One sliding pawl holds a power module in its bay. Origin: centre of the module's front face; x right, y rearward, z up, in mm.

- The module enters rear first. The bay's right wall, 1 thick, lies 0 to 0.8 outside the body's side at x 40. Its slot runs from y 45.6 to 55.6, z -17.8 to -14.8.
- The bay's edge must press the pawl in on entry; afterwards the pawl holds 150 N against withdrawal.
- It slides along x through a housing window: x 38 to 40, y 45.3 to 54, z -17.6 to -15. The housing's floor at y 54 backs it.
- A round finger, 1.5 in radius, at y 47, z -12.9 draws it left by 3.7 from x 21.5.
- A spring, 5.1 inside, pushes it right with 7 to 12 N: end at x 19.5, axis y 49.8, z -10.1.
- It must not drop out through the window.
- 20,000 a year.

Holding 150 N on the edge of a 1 mm wall means 150 / (1 x 2) = 75 MPa on a 2 mm plate, which plain DC01 steel carries. One progressive die cuts and bends it; zinc plating protects the cut edges.

The nose is 8 mm wide and stands 2.6 mm out of the body, so at least 1.8 mm reaches past the bay wall's inner face. Its front is square, to hold. Behind a 1 mm flat it slopes at 22 degrees, so the bay's edge presses it in. The slope starts inside the housing wall, so no step catches.

The body is 10 mm wide, which leaves a shoulder 0.5 mm inside the housing wall. That shoulder keeps the pawl from dropping out.

One end is bent up into a heel, 10.8 mm high. The finger pushes on one face and the spring on the other. A half-sheared peg, 4 mm across and 1 mm high, centres the spring without another part.

CAD program (OpenSCAD, mm):

```openscad
// Pawl. Origin at the heel's rear edge. The nose has a square catch in front and a ramp behind.

$fn = 96;
eps = 0.01;

CASE_W = 80;
CASE_H = 39;
CASE_Y = 56;  // where the housing meets the steel case
PIVOT_X = 23;
FINGER_R = 1.5;
WALL = 2;
BACK_Y = CASE_Y - WALL;
INNER_X = CASE_W / 2 - WALL;
INNER_Z = CASE_H / 2 - WALL;
PAWL_T = 2;
PAWL_OUT = 2.6;
NOSE_W = 8;
NOSE_FLAT = 1;
RAMP = 2.8;  // a ramp of 22 degrees, which starts inside the wall
PAWL_W = 10;
PAWL_H = 10.8;
PAWL_R = 1;
PEG_D = 4;
PEG_H = 1;
// its heel
PAWL_X = PIVOT_X - FINGER_R - 0.05 - PAWL_T;
PAWL_Y = BACK_Y - 0.2;
PAWL_Z = -INNER_Z + 0.2;
PAWL_L = CASE_W / 2 + PAWL_OUT - PAWL_X;
SHOULDER_L = INNER_X - 0.5 - PAWL_X;
SPRING_Y = PAWL_Y - 4;
SPRING_Z = PAWL_Z + 7.2;

function arc(c, r, from, to) =
    let (n = $fn / 4)
    [for (i = [0 : n]) let (a = from + (to - from) * i / n) c + r * [cos(a), sin(a)]];

module pawl_outline(heel) {
    polygon([
        [heel, 0], [heel, -PAWL_W], [SHOULDER_L, -PAWL_W], [SHOULDER_L, -NOSE_W],
        [PAWL_L, -NOSE_W], [PAWL_L, NOSE_FLAT - NOSE_W], [PAWL_L - RAMP, 0]
    ]);
}

// bent strip, seen from the front; both bend radii share a centre
module pawl_profile() {
    bend = [PAWL_T + PAWL_R, PAWL_T + PAWL_R];
    polygon(concat(
        arc(bend, PAWL_R + PAWL_T, 180, 270),
        [[PAWL_L + eps, 0], [PAWL_L + eps, PAWL_T]],
        arc(bend, PAWL_R, 270, 180),
        [[PAWL_T, PAWL_H], [0, PAWL_H]]
    ));
}

// half-sheared peg for the spring
module peg() {
    translate([-PEG_H, SPRING_Y - PAWL_Y, SPRING_Z - PAWL_Z])
        rotate([0, 90, 0])
            cylinder(d = PEG_D, h = PEG_H + eps);
}

module pawl() {
    difference() {
        union() {
            intersection() {
                translate([0, eps, 0])
                    rotate([90, 0, 0])
                        linear_extrude(PAWL_W + 2 * eps)
                            pawl_profile();
                translate([0, 0, -eps])
                    linear_extrude(PAWL_H + 2 * eps)
                        pawl_outline(-1);
            }
            peg();
        }
        translate([PAWL_T, 0, 0])
            peg();
    }
}

pawl();
```
